The sensor mast of a driverless truck is a folded steel channel, open to the rear, 987 mm tall, with 156 mm between the inner faces of its 2 mm legs. Design the piece that closes it and joins it to the truck. Heights are from the mast's foot, and x is from its middle.

Requirements:
- Four M8 screws come through from the truck's wall at x ±45, heights 55 and 95, into a threaded plate inside the mast.
- A spot lamp inside is held from behind by two M6 screws at x ±20, height 770.
- An antenna with an M12 x 1 stud screws in at x 0, height 575.
- Someone may push the mast's top with 200 N.
- Mast and piece are painted together.
- 300 a year.

Closing the channel turns it into a box, which resists twisting far better than an open section. A flat plate does this: 156 mm wide, so that it fills the gap between the legs and can be welded along both edges, and as tall as the mast. It has no play there: the thin legs are sprung over it and clamped to it for welding.

The push sets the thickness. 200 N at the top acts 912 mm above the middle of the screws, which is 182 N·m. Over the 40 mm between the screw rows that makes 4.6 kN, or 2.3 kN on each screw of a row. The 2 mm sheet of the channel would dish there, so the plate is 5 mm. This also gives the antenna's M12 stud a thread in the plate itself.

It is laser-cut from S235, which is strong enough and welds easily to the thin legs. The M8 screws get 9 mm holes and the lamp's get 6.6 mm.

The part in build123d (millimetres):

```python
"""Mast back, drawn lying flat with its rear face on z = 0.

x runs from the mast's middle, and y is the height above the floor: the mast's foot is at y = 790.
"""

from build123d import *

SIDES = (1, -1)  # the truck's left, then its right
CLEAR = {3: 3.4, 4: 4.5, 5: 5.5, 6: 6.6, 8: 9, 10: 11}  # clearance holes by thread
MAST_W = 160
MAST_T = 2
MAST_Z = (790, 1777)
MAST_BACK_T = 5
MAST_SCREWS = [(s * 45, z) for s in SIDES for z in (845, 885)]
LAMP_Z = 1560
LAMP_SCREW_X = 20
ANTENNA_Z = 1365
SENSOR_D = 12


def window(u0, u1, v0, v1, radius=0):
    with BuildSketch() as opening:
        with Locations(((u0 + u1) / 2, (v0 + v1) / 2)):
            if radius:
                RectangleRounded(abs(u1 - u0), abs(v1 - v0), radius)
            else:
                Rectangle(abs(u1 - u0), abs(v1 - v0))
    return opening.sketch


def holes(d, points):
    with BuildSketch() as pattern:
        with Locations(*points):
            Circle(d / 2)
    return pattern.sketch


with BuildPart() as part:
    with BuildSketch():
        add(window(-MAST_W / 2 + MAST_T, MAST_W / 2 - MAST_T, *MAST_Z))
        add(holes(CLEAR[8], MAST_SCREWS), mode=Mode.SUBTRACT)
        add(holes(CLEAR[6], [(s * LAMP_SCREW_X, LAMP_Z) for s in SIDES]), mode=Mode.SUBTRACT)
        add(holes(SENSOR_D, [(0, ANTENNA_Z)]), mode=Mode.SUBTRACT)
    extrude(amount=MAST_BACK_T)

result = part.part
```
